The frame rails of our patrol robot are square steel tubes, 25 mm outside with 1.5 mm walls. M6 screws pass right through them and clamp sheet-metal parts to the rail. Without support, the screws would pull the tube's walls together.

Design the support that goes inside the tube at each screw. Measured from the rail's outer lower face, the lower wall ends at 1.5 mm and has a 6.6 mm hole. The upper wall ends at 25 mm and has a 10.2 mm hole, through which the part is dropped in after the frame is welded. A flat sheet then lies on the upper face, so nothing may stand above it. At ten of each robot's 14 screws the sheet's hole is 6.6 mm. At the other four it is 8.7 mm, for a press nut that sits on top of the sheet.

Each screw clamps with about 6 kN. The rails live outdoors, partly in spray. We need 840 a year.

The part only has to carry 6 kN in compression between the lower wall and the sheet above, so a plain sleeve is enough. It is sawn from 6061-T6 tube and tumbled to remove the burrs.

The outside is 12 mm, which needs a 12.2 mm hole in the rail's upper wall to drop through with 0.1 mm all round. The wall is 2.5 mm, which leaves a 7 mm bore and 0.5 mm all round the M6 screw. The section is π/4 × (12² − 7²) = 75 mm², so 6 kN gives 80 MPa, below the alloy's yield of about 240 MPa. The bore is wider than the 6.6 mm hole below, so the whole ring stands on steel.

The length is 25 − 1.5 = 23.5 mm. The sleeve stands on the inside of the lower wall and ends flush with the upper face. The clamping then runs through the sleeve, and the tube keeps its shape.

The four press nuts set the outside. A 10 mm sleeve would suit the rail's 10.2 mm holes, but the sheet's 8.7 mm hole would leave it a contact ring of only π/4 × (10² − 8.7²) = 19 mm². There 6 kN gives 314 MPa, and the sleeve's end yields. At 12 mm the contact ring is π/4 × (12² − 8.7²) = 54 mm² and carries 112 MPa. The rails' designer is asked to enlarge all 14 upper holes from 10.2 to 12.2 mm.

The part in CadQuery (millimetres):

```python
"""Crush sleeve. Z = 0 is its lower end, 1.5 mm above the rail's outer lower face."""

import cadquery as cq

TUBE = 25
TUBE_WALL = 1.5
CRUSH_D, CRUSH_WALL = 12, 2.5  # sleeves that keep the bolts from crushing the rails; wide enough to bear round the press nuts' 8.7 holes

bore_d = CRUSH_D - 2 * CRUSH_WALL
length = TUBE - TUBE_WALL

result = cq.Workplane("XY").circle(CRUSH_D / 2).circle(bore_d / 2).extrude(length)
```
